A toilet fill valve has a bayonet cap that must not work loose under pressure and vibration. Design a removable lock that goes in from above by hand once the cap is home, and comes out by hand for service.

Use the cap's top face as datum, with depths downward. A slot runs down at 28.6 mm radius, 3 mm wide radially. It is 5.8 mm long through the cap's 3 mm deck and through the body's lug, from 3.2 to 7.4 mm deep. In the deck the slot opens inward into a window, from 25.8 to 28.7 mm radius, so only the deck outside that can carry a shoulder. The lug's slot begins at 27.1 mm radius and is open outward. In the cap's hook, from 7.4 to 11 mm, the slot is 4.8 mm long, with free space below.

Above the slot, a lever moves inside 28 mm radius; stay outside it once the lock is home. The lever snaps on after the lock goes in, and comes off before the lock comes out. The place is wet, at 5 to 45 °C. We fit 300,000 a year, one per valve.

The key stands between cap and lug, so turning loads it sideways and not along its way out. It is 2.8 mm thick and reaches 1 mm into the 28.2 mm radius lug.

Below the deck it is split into two prongs. Under the lug they narrow the key to 4.4 mm, and they end in barbs that catch under the hook. Each barb bends inward 0.35 mm to pass the slot, about 1.2% strain in the prong, which acetal takes repeatedly. The barbs slope both ways, at 45 degrees on the side that holds, so a pull on the tab releases them. The lever must be off first: below the tab the key reaches in to 27.2 mm radius, and can't pass it.

The tab is 9 mm wide and 9 mm high, with a round top for finger and thumb. Its shoulders rest on the cap and set the depth. Its inner side is cut back by 1.4 mm, which keeps it at 28.6 mm radius, clear of the lever.

The outline is flat, so a simple two-plate injection mould makes it.

The model, in OpenSCAD:

```openscad
// Lock key. Locks the bayonet through a lug and a hook. Its barbs are ramped both ways, so it pulls out by its tab.

$fn = 96;
eps = 0.01;

PLAY = 0.2;
EJECTOR_R = 1.8;
DECK_T = 3;
LUG_T = 4.2;
HOOK_T = 3.6;
RIM_Z = -DECK_T - PLAY;
LUG_Z = RIM_Z - LUG_T;
HOOK_Z = LUG_Z - HOOK_T;
KEY_W = 9;
KEY_TOP = 9;
KEY_DIMPLE_Z = 3.2;
KEY_T = 2.8;
KEY_RELIEF = 1.4;
KEY_SHANK = 4.4;
KEY_PRONG = 1.2;
KEY_BARB = 0.55;
KEY_RAMP = 0.55;

step = LUG_Z + 0.3;
barb = HOOK_Z + 0.1 - KEY_RAMP;
half = KEY_SHANK / 2;

side = [
    [0, RIM_Z + 0.5], [half - KEY_PRONG, RIM_Z], [half - KEY_PRONG, barb - 0.9], [half, barb - 0.9],
    [half + KEY_BARB, barb], [half, barb + KEY_RAMP], [half, step], [half + KEY_BARB, step + 0.5],
    [half + KEY_BARB, 0], [KEY_W / 2, 0], [KEY_W / 2, KEY_TOP - KEY_W / 2]
];
top_arc = [
    for (i = [1 : $fn / 2 - 1])
        let (a = i * 360 / $fn)
        [KEY_W / 2 * cos(a), KEY_TOP - KEY_W / 2 + KEY_W / 2 * sin(a)]
];
other_side = [for (i = [len(side) - 1 : -1 : 1]) [-side[i][0], side[i][1]]];

module key() {
    rotate([90, 0, 90])
        linear_extrude(KEY_T, center = true)
            polygon(concat(side, top_arc, other_side));
}

// The tab is thinner on its inner side, where the lever swings past
module relief() {
    rotate([90, 0, 0])
        linear_extrude(2 * KEY_W, center = true)
            polygon([
                [-KEY_T / 2 - eps, -1], [-KEY_T / 2, -1], [KEY_RELIEF - KEY_T / 2, 0],
                [KEY_RELIEF - KEY_T / 2, KEY_TOP + eps], [-KEY_T / 2 - eps, KEY_TOP + eps]
            ]);
}

module dimple() {
    translate([KEY_T / 2, 0, KEY_DIMPLE_Z])
        rotate([90, 0, 90])
            cylinder(r = EJECTOR_R, h = 0.4, center = true);
}

difference() {
    key();
    relief();
    dimple();
}
```
